- Joins a welding torch's shock sensor to a robot's tool flange, and keeps welding voltage out of the arm: no metal path from one to the other.
- Datum: tool face, z 0, sensor side positive.
- Flange: pilot 62 mm, standing 6 beyond a nut that ends at z −6; the pilot's end is the tool face. Eight M4 on a 56 circle, at 22.5° and every 45°; 4 mm dowel at (0, 28).
- Sensor: flange 72 mm, bore 32, four M5 on a 60 circle at 45° and every 90°, 4 mm dowel at (0, −28).
- A 26 mm torch cable passes through the middle and swings. The sensor's 3 mm lead leaves it inside the flange and ends on the sensor's back, 19 mm from the axis.
- Load: 450 N and 42 N m at peak (estimate).
- Warm, with spatter. 3000 a year.

Insulation, heat and bolt load together point to phenolic fabric laminate, turned from discs of 30 mm plate, so that its layers lie across the axis. In rod they run along it, and the threads for the inserts, 3 mm from the rim, could split them.

The mount is 74 mm across. A 5 mm deep recess takes the flange's 62 mm pilot and stops 1 mm short of the nut. In front of the tool face it is 20 mm thick, with a 44 mm bore for the swinging cable and the sensor's lead.

The two screw sets never meet. The M4 heads sit in counterbores 8 mm deep, so 4 mm of air remains under the sensor. The sensor's M5 screws go into steel inserts, for which M8 threads are cut between the counterbores; head and insert stay 4 mm apart. The inserts are glued in with epoxy, 0.3 mm below the face, so that the screws press the sensor on the laminate and don't bring the inserts out when they are undone. The dowels enter from opposite faces on opposite sides.

At peak the load pulls the most loaded insert with 4 × 42 000 / (4 × 60) + 450 / 4 = 810 N. Over 10 mm of M8 thread, about 125 mm² of laminate in shear, that is 6.5 MPa.

The screw's own pull is greater. At the usual 5.5 N m an M5 pulls 5.5 / (0.2 × 0.005) = 5500 N, or 44 MPa, too near the 60 or so that the laminate bears cold. So the sensor's screws are tightened to 2 N m only, with threadlocker: 2000 N each, which keeps the joint shut, and at most 2810 N or 22 MPa with the peak on top.

The part in build123d (millimetres):

```python
"""Torch mount."""

import math
from collections import namedtuple
from build123d import *

PITCH = {3: 0.5, 4: 0.7, 5: 0.8, 6: 1, 8: 1.25, 10: 1.5, 12: 1.75, 16: 2}
CLEAR = {3: 3.4, 4: 4.5, 5: 5.5, 6: 6.6, 8: 9, 10: 11, 12: 13.5, 16: 18}
DRAFT = math.tan(math.radians(1.5))
LEAD = 0.5  # lead-in chamfer of seats and shaft ends
EDGE_BREAK = 0.5  # chamfer that an EdgeBreak cuts; this part has none
GROOVE_W = 3.175
GROOVE_DEPTH = 1.55
TOOL_PILOT = 62
TOOL_PCD = 56
MOUNT_LENGTH = 20
MOUNT_BORE = 44
INSERT_LENGTH = 10


def spot(up, level, u=0, v=0):
    """The point at this level along an axis; u and v are the other two coordinates, in the order X, Y, Z."""
    return Vector({"X": (level, u, v), "Y": (u, level, v), "Z": (u, v, level)}[up[-1]])


def sign(up):
    return -1 if up[0] == "-" else 1


def seat(up, level, u=0, v=0):
    """The place on that point whose Z looks along up."""
    return Location(Plane(spot(up, level, u, v), spot(up, 0, 1, 0), spot(up, sign(up))))


def polar(r, angle, centre=(0, 0)):
    return (centre[0] + r * math.cos(math.radians(angle)), centre[1] + r * math.sin(math.radians(angle)))


def bolt_circle(pcd, angles, centre=(0, 0)):
    """Points at the given angles, or so many evenly spaced, half a step off the first axis."""
    if isinstance(angles, int):
        angles = [(k + 0.5) * 360 / angles for k in range(angles)]
    return [polar(pcd / 2, a, centre) for a in angles]


def disc(d, centre=(0, 0)):
    return [(*centre, d / 2)]


def arcs(outline, grow=0):
    """An outline is a counter-clockwise chain of circles (u, v, radius) joined by tangents; a negative radius is a hollow.
    Gives start, middle and end of each arc, with its centre and radius."""
    normals = []
    for (u0, v0, r0), (u1, v1, r1) in zip(outline, outline[1:] + outline[:1]):
        normals.append(math.degrees(math.atan2(v1 - v0, u1 - u0) - math.acos((r0 - r1) / math.hypot(u1 - u0, v1 - v0))))
    chain = []
    for k, (u, v, r) in enumerate(outline):
        turn = (normals[k] - normals[k - 1]) % 360 - (360 if r < 0 else 0)
        chain.append((*(polar(r + grow, normals[k - 1] + f * turn, (u, v)) for f in (0, 0.5, 1)), (u, v), r + grow))
    return chain


def contour(axis, level, outline, grow=0):
    if len(outline) == 1:
        u, v, r = outline[0]
        return Wire.make_circle(r + grow, Plane(seat(axis, level, u, v)))
    chain = [[spot(axis, level, *p) for p in arc[:3]] for arc in arcs(outline, grow)]
    edges = []
    for arc, following in zip(chain, chain[1:] + chain[:1]):
        edges += [Edge.make_three_point_arc(*arc), Edge.make_line(arc[2], following[0])]
    return Wire(edges)


def rounded_face(points):
    """A face in XY through points (x, y) or (x, y, corner radius)."""
    face = Face(Wire.make_polygon([p[:2] for p in points]))
    for x, y, r in (p for p in points if len(p) > 2):
        face = face.fillet_2d(r, [face.vertices().sort_by_distance((x, y, 0))[0]])
    return face


def prism(axis, outline, start, end, grow=0):
    return Solid.extrude(Face(contour(axis, start, outline, grow)), spot(axis, end - start))


def rod(axis, d, start, end, centre=(0, 0)):
    return prism(axis, disc(d, centre), start, end)


def block(x0, x1, y0, y1, z0, z1):
    return Solid.make_box(x1 - x0, y1 - y0, z1 - z0, Plane((x0, y0, z0)))


def drafted(axis, outline, parting, *ends, edge=0, grow=0, slope=DRAFT):
    """The outline at the parting, drawn in by the draft toward each end, where its edge is rounded."""
    levels = sorted((parting, *ends))
    solid = Solid.make_loft([contour(axis, h, outline, grow - slope * abs(h - parting)) for h in levels], ruled=True)
    height = lambda e, t: (e @ t).dot(spot(axis, 1))
    rims = [e for e in solid.edges() if any(abs(height(e, 0) - h) + abs(height(e, 0.5) - h) < 1e-4 for h in ends)]
    return solid.fillet(edge, rims) if edge else solid


def revolved(axis, profile, centre=(0, 0)):
    """A body of revolution from points (radius, level) or (radius, level, corner radius)."""
    return Solid.revolve(Plane.XZ * rounded_face(profile), 360, Axis.Z).moved(seat(axis, 0, *centre))


Pocket = namedtuple("Pocket", "name up floor depth outline cored fit island", defaults=(0, False, 0))
Holes = namedtuple("Holes", "name up level points d depth tap thread ream", defaults=(0, 0, False))
Groove = namedtuple("Groove", "name up level centre d")
LeadIn = namedtuple("LeadIn", "name up level centre d")
BackFace = namedtuple("BackFace", "name up level centre d depth through")
EdgeBreak = namedtuple("EdgeBreak", "name up level outline until", defaults=(1000,))  # until: the x where the chamfer stops


def tapped(name, up, level, points, m, thread, depth=0):
    return Holes(name, up, level, points, round(m - PITCH[m] + 0.01, 1), depth or thread + 2 * PITCH[m], m, thread)


def clearance(name, up, level, points, m, wall):
    return Holes(name, up, level, points, CLEAR[m], wall + 0.5)


def counterbores(up, floor, depth, points, d):
    return [Pocket("counterbore", up, floor, depth, disc(d, p)) for p in points]


def removed(cut):
    """The solids that a machined feature takes away."""
    out = sign(cut.up)
    if isinstance(cut, Holes):
        r, tap = cut.d / 2, cut.tap / 2
        mouth = [(tap, 0.5), (tap, -cut.thread), (r, -cut.thread)] if tap else [(r, 0.5)]
        hole = revolved("Z", [(0, 0.5), *mouth, (r, -cut.depth), (0, -cut.depth - r * math.tan(math.radians(20)))])
        return [hole.moved(seat(cut.up, cut.level, *p)) for p in cut.points]
    if isinstance(cut, Groove):
        inner, outer, floor = (cut.d - GROOVE_W) / 2, (cut.d + GROOVE_W) / 2, cut.level - out * GROOVE_DEPTH
        return [revolved(cut.up[1], [(inner, floor), (outer, floor), (outer, cut.level + out), (inner, cut.level + out)], cut.centre)]
    if isinstance(cut, LeadIn):
        r = cut.d / 2
        return [revolved("Z", [(0, -2), (r + LEAD - 2, -2), (r + LEAD + 1, 1), (0, 1)]).moved(seat(cut.up, cut.level, *cut.centre))]
    if isinstance(cut, BackFace):
        return [rod(cut.up[1], cut.d, cut.level, cut.level - out * cut.depth, cut.centre)]
    if isinstance(cut, EdgeBreak):
        span = (cut.level - out * 2 * EDGE_BREAK, cut.level + out * EDGE_BREAK)
        rim = prism("Z", cut.outline, *span, 2).cut(drafted("Z", cut.outline, *span, grow=EDGE_BREAK, slope=1))
        return [rim & block(-1000, cut.until, -1000, 1000, -1, 50)]
    if len(cut.outline) > 1:
        return [prism(cut.up[1], cut.outline, cut.floor, cut.floor + out * cut.depth)]
    u, v, r = cut.outline[0]
    mouth = [(r, cut.depth - LEAD), (r + LEAD, cut.depth)] if cut.fit and not cut.island else [(r, cut.depth)]
    return [revolved("Z", [(cut.island / 2, 0), (r, 0), *mouth, (cut.island / 2, cut.depth)]).moved(seat(cut.up, cut.floor, u, v))]


def machine(cuts):
    """Cuts the features from the part being built."""
    if cuts:
        add([solid for cut in cuts for solid in removed(cut)], mode=Mode.SUBTRACT)


Turned = namedtuple("Turned", "outside inside cuts", defaults=((), ()))


def turned_line(steps, inside=False):
    """Points (radius, level) along the steps, with a chamfer on each corner that stands out."""
    level, points, out = steps[0], [], -1 if inside else 1
    for k, (d, end) in enumerate(steps[1:], 1):
        drops = [out * (d - steps[j][0]) / 2 if 0 < j < len(steps) else 2 for j in (k - 1, k + 1)]
        a, b = (min(LEAD, (end - level) / 4) if drop >= 1 else 0 for drop in drops)
        points += [(d / 2 - out * a, level), (d / 2, level + a)] if a else [(d / 2, level)]
        points += [(d / 2, end - b), (d / 2 - out * b, end)] if b else [(d / 2, end)]
        level = end
    return points


TOOL_DOWEL = (0, TOOL_PCD / 2)
TOOL_SCREWS, MOUNT_GRIP, SENSOR_SCREWS, SENSOR_DOWEL = bolt_circle(TOOL_PCD, 8), 12, bolt_circle(60, 4), (0, -TOOL_PCD / 2)
TORCH_MOUNT = Turned((-5, (74, MOUNT_LENGTH)), (-5, (TOOL_PILOT, 0), (MOUNT_BORE, MOUNT_LENGTH)),
                     [clearance("tool screws", "+Z", MOUNT_LENGTH, TOOL_SCREWS, 4, MOUNT_LENGTH), *counterbores("+Z", MOUNT_GRIP, MOUNT_LENGTH - MOUNT_GRIP, TOOL_SCREWS, 8),
                      tapped("inserts", "+Z", MOUNT_LENGTH, SENSOR_SCREWS, 8, INSERT_LENGTH + 2), Holes("sensor dowel", "+Z", MOUNT_LENGTH, [SENSOR_DOWEL], 4, 7, ream=True),
                      Holes("tool dowel", "-Z", 0, [TOOL_DOWEL], 4, 7, ream=True)])
piece = TORCH_MOUNT

outside = turned_line(piece.outside)
inside = turned_line(piece.inside, True) if piece.inside else [(0, outside[0][1]), (0, outside[-1][1])]
with BuildPart() as part:
    with BuildSketch(Plane.XZ):
        Polygon(*outside, *inside[::-1], align=None)
    revolve(axis=Axis.Z)
    machine(piece.cuts)

result = part.part
```
